A strong compression spring throws a switch open by pushing a crank pin away from a fixed anchor. One part has to guide that spring and pass its force to the crank.

- Crank pin: 8 mm shoulder, 5 mm long.
- Anchor: 8 mm neck, 5 mm wide, between thicker collars.
- The distance between the pins runs from 213 to 313 mm as the crank turns.
- Spring: 40 mm outside, 5 mm wire. With the pins 218 mm apart it must stand 130 mm long. It pushes with up to 1.25 kN.
- Its far end bears on a swivelling sleeve, whose face is 12 mm short of the anchor's middle. The sleeve's bore is 29.5 mm.
- It must be possible to hook the part onto the anchor with the spring fitted.
- Greased, indoors; 150 a year.

A flat link does all of this: a hole at the crank, a shoulder for the spring, and a fork that slides on the anchor. It is 4 mm S355, laser-cut and zinc plated, and fits the 5 mm grooves with 1 mm to spare.

The shoulder's place follows from the spring: 218 − 12 − 130 = 76 mm from the crank hole. It is 42 mm wide, so it reaches past the coil on both sides, and the coil bears on two edges 4 mm thick. Beyond it the link is 29 mm wide. Across its corners that makes 29.3 mm, which just passes the 29.5 mm sleeve and keeps the spring from bowing.

The fork's slot is 8.3 mm wide, starts 202 mm from the crank hole and is open at the end for hooking on. The prongs end at 327 mm, 14 mm past the anchor at full reach. The 20 mm neck carries 1,250 / 80 = 16 MPa.

The part in FreeCAD (millimetres):

```python
"""Opening link."""

import math
import FreeCAD as App
import Part
from FreeCAD import Vector

LINK_T = 4
LINK_W = 20
SLOT_W = 8.3
SWITCH_TURN = 90
OPENER_PIN = (62, 150)
OPENER_ANCHOR = 270
FREE_RUN = 9
OPENER_TURN = SWITCH_TURN + FREE_RUN
OPENING_REACH = math.sqrt(OPENER_ANCHOR ** 2 + OPENER_PIN[0] ** 2
                          - 2 * OPENER_ANCHOR * OPENER_PIN[0] * math.cos(math.radians(180 - OPENER_PIN[1] + OPENER_TURN)))
OPENING_SEAT = 76
OPENING_SPRING = (40, 5)


def spring_link(spring, seat, anchor, reach, crank):
    """Guides the spring; its fork runs on the pin that lies at anchor from the shaft, and at most at reach from the crank."""
    outside, wire = spring

    def bar(x, length, width):
        return Part.makeBox(length, width, LINK_T, Vector(x, -width / 2, 0))

    link = Part.makeCylinder(LINK_W / 2, LINK_T).multiFuse([
        bar(0, seat, LINK_W),
        bar(seat - 8, 8, outside + 2),
        bar(seat, round(reach) + 14 - seat, outside - 2 * wire - 1),
    ]).removeSplitter()

    # The fork is open at its far end
    fork_x = anchor - crank - 2
    fork = bar(fork_x, 2 * crank + 4, SLOT_W).fuse(
        Part.makeCylinder(SLOT_W / 2, LINK_T, Vector(fork_x, 0, 0))).removeSplitter()
    hole = Part.makeCylinder(SLOT_W / 2, LINK_T)
    return link.cut(fork).cut(hole).removeSplitter()


result = spring_link(OPENING_SPRING, OPENING_SEAT, OPENER_ANCHOR, OPENING_REACH, OPENER_PIN[0])
Part.show(result)
```
